Low on the front of a heat exchanger, a hand-turned plug lets out heating water and sludge. This part is the plug's seat.

Neighbours:
- The front cover, 1.9 mm stainless sheet with a 13 mm H7 hole, countersunk 0.3 mm outside. The part is brazed there with copper in a furnace, must hold itself square until then, and may not stand out inside.
- The plug. Measured inward from its 12 mm stop shoulder, it has a 6.6 mm neck for 2.5 mm, then M8 x 1 thread to 11 mm. Its tip should stay out of the tunnel behind.
- An O-ring, 6.5 x 1.5 mm, on the plug's neck. It needs 15 to 30% squeeze and must survive repeated fitting.

Water reaches 110 °C and 10 bar, 15 bar on test. Make 20,000 a year.

Everything here lies on one axis, so the boss is turned from 304 bar, drilled, bored and tapped. The steel brazes to the cover and stands the furnace.

The O-ring sets the bore. With the plug's 6.6 mm neck, 9 mm leaves 1.2 mm for a 1.5 mm cord, a squeeze of 20%. This gland is 2.5 mm deep, like the neck. Its mouth opens to 9.6 mm at 30° a side, which leads the ring in without cutting it, and still leaves the 12 mm shoulder a flat stop 1.2 mm wide.

The body is 9.5 mm long and the spigot 1.8 mm. Together they give 11.3 mm, so the plug's tip stays inside. The M8 x 1 thread runs right through below the gland. The spigot is 13.05 mm, a light press fit, and the 18 mm body forms the shoulder that is brazed to the cover.

CAD program (build123d, mm):

```python
"""Drain boss. It seats on the cover's outer face at z = 0; the plug enters from above and its shoulder stops at z = BOSS_L."""

from build123d import *

SPIGOT_L, EDGE = 1.8, 0.3  # the spigot ends inside the cover's thickness
TIGHT = 0.05  # a light press fit holds the boss square until it is brazed
BOSS_D, BOSS_L = 18, 9.5
BOSS_HOLE = 13
DRAIN_D = 8
GLAND_D = 9
GLAND_L = 2.5
MOUTH_D, MOUTH_ANGLE = 9.6, 30  # leads the O-ring in
ON_BASE = (Align.CENTER, Align.CENTER, Align.MIN)

with BuildPart() as boss:
    Cylinder(BOSS_D / 2, BOSS_L, align=ON_BASE)
    with Locations((0, 0, -SPIGOT_L)):
        Cylinder((BOSS_HOLE + TIGHT) / 2, SPIGOT_L, align=ON_BASE)
    ends = boss.edges().sort_by(Axis.Z)
    chamfer([ends[0], ends[-1]], EDGE)
    with Locations((0, 0, BOSS_L)):
        CounterBoreHole(DRAIN_D / 2, GLAND_D / 2, GLAND_L)
        CounterSinkHole(GLAND_D / 2, MOUTH_D / 2, GLAND_L, 2 * MOUTH_ANGLE)

result = boss.part
```
